In a small greased gearmotor for school robots, this double gear takes the drive from the motor's pinion and passes it on.

Heights are from the gear room's floor:
- It turns on a fixed hardened pin, 1.5 mm m6, which stands in a boss 0.4 mm high.
- Input: an acetal pinion, 10 teeth, module 0.4, shift +0.25, 9.6 mm from the pin. Its teeth run from −0.5 to 2.4.
- Output: an acetal wheel, 35 teeth, module 0.4, shift −0.25, 9.0 mm from the pin on the opposite side. Its face lies from 1.8 to 3.0.
- Pressure angle 25° throughout.
- The next gear on the same pin has its underside at 3.3 and rests on this one.

Ratios are 3.8:1 in and 3.5:1 out. It turns at 4,200 rpm and passes 11.4 N mm with the motor stalled. 40,000 a year are needed.

Both neighbours are acetal, so this gear is moulded in nylon with 30% glass: unlike plastics wear each other less, and the glass stiffens the small teeth.

The ratios and distances give a wheel of 38 teeth and a pinion of 10, both module 0.4. The wheel is shifted −0.25 and the pinion +0.25 to suit their mates. The wheel lies from 0.5 to 1.5, just above the boss and 0.3 mm below the output wheel. The pinion continues to 3.2, so it covers the output wheel's whole face. Its end carries the next gear with 0.1 mm of play.

Stalled, the pinion pushes with 11.4/2 = 5.7 N on a 1.2 mm face.

The bore is 1.57 ± 0.035 mm, which leaves 0.03 to 0.10 mm on the pin: free to turn, yet close enough to keep small teeth in mesh. The gate lies in a dimple 0.2 mm deep in the wheel's flat side, so that its stub does not stand proud.

CAD program (build123d, mm):

```python
"""First gear."""

import math
from build123d import *

GEAR_BORE = 1.57
END_PLAY = 0.1
PRESSURE_ANGLE, SHIFT, BACKLASH = 25, 0.25, 0.08
STAGES = [(10, 38), (10, 35), (9, 27), (8, 22)]
MODULES = [0.4, 0.4, 0.5, 0.6]
WHEEL_LEVELS = [(0.5, 1), (1.8, 1.2), (3.3, 2.3), (5.9, 4.1)]
TRAIN_TOP = 10.1
GATE_R, DIMPLE_D, DIMPLE_DEPTHS = 4, 2.2, (0.2, 0.4, 0.6)  # the gate lies in a dimple in the wheel's underside, so that its stub does not stand proud; the first depth is this gear's
UP = (Align.CENTER, Align.CENTER, Align.MIN)


def polar(radius, degrees):
    return radius * math.cos(math.radians(degrees)), radius * math.sin(math.radians(degrees))


def turned(*profile):
    """A solid of revolution about z from its (radius, height) corners."""
    with BuildPart(mode=Mode.PRIVATE) as body:
        with BuildSketch(Plane.XZ):
            Polygon(*profile, align=None)
        revolve(axis=Axis.Z)
    return body.part


def spur(teeth, module, shift, first):
    """Involute outline with a tooth at the angle first; each flank is one arc. Pinions are shifted out and topped."""
    pitch, alpha = module * teeth / 2, math.radians(PRESSURE_ANGLE)
    base, root = pitch * math.cos(alpha), pitch + module * (shift - 1.25)
    tip = pitch + module * (shift + (0.9 if shift > 0 else 1))
    thickness = module * (math.pi / 2 + 2 * shift * math.tan(alpha)) - BACKLASH / 2
    start = max(base, root)

    def half(radius):
        angle = math.acos(min(base / radius, 1))
        return math.degrees(thickness / (2 * pitch) + math.tan(alpha) - alpha - math.tan(angle) + angle)

    flank = [(r, half(r)) for r in (start, 0.55 * start + 0.45 * tip, tip)]
    edges = []
    for k in range(teeth):
        middle, step = first + k * 360 / teeth, 360 / teeth
        rising, falling = [polar(r, middle - a) for r, a in flank], [polar(r, middle + a) for r, a in flank]
        feet = [polar(root, middle + a) for a in (-half(start), half(start), step - half(start))]
        edges += [Edge.make_three_point_arc(*rising), Edge.make_line(rising[2], falling[2]), Edge.make_three_point_arc(*falling), Edge.make_line(feet[1], feet[2])]
        if start > root:
            edges += [Edge.make_line(feet[0], rising[0]), Edge.make_line(falling[0], feet[1])]
    return Face(Wire(edges))


def gear_wheel(stage, meshes_at):
    """The driven wheel of a stage, at its level, with a gap toward its pinion."""
    teeth, (z, width) = STAGES[stage][1], WHEEL_LEVELS[stage]
    return Solid.extrude(spur(teeth, MODULES[stage], -SHIFT, meshes_at + 180 / teeth).moved(Pos(0, 0, z)), (0, 0, width))


def gear_bore(low, high):
    radius = GEAR_BORE / 2
    return turned((0, low), (radius + 0.2, low), (radius, low + 0.2), (radius, high), (0, high))


stage = 0
wheel_meshes_at = 0
pinion_meshes_at = 180

z, width = WHEEL_LEVELS[stage]
top = WHEEL_LEVELS[stage + 2][0] - END_PLAY if stage < 2 else TRAIN_TOP
with BuildPart() as gear:
    add(gear_wheel(stage, wheel_meshes_at))
    extrude(spur(STAGES[stage + 1][0], MODULES[stage + 1], SHIFT, pinion_meshes_at).moved(Pos(0, 0, z + width)), top - z - width, dir=(0, 0, 1))
    add(gear_bore(z, top), mode=Mode.SUBTRACT)
    with Locations((-GATE_R, 0, z)):
        Cone(DIMPLE_D / 2, DIMPLE_D / 2 - DIMPLE_DEPTHS[stage] / 2, DIMPLE_DEPTHS[stage], align=UP, mode=Mode.SUBTRACT)

result = gear.part
```
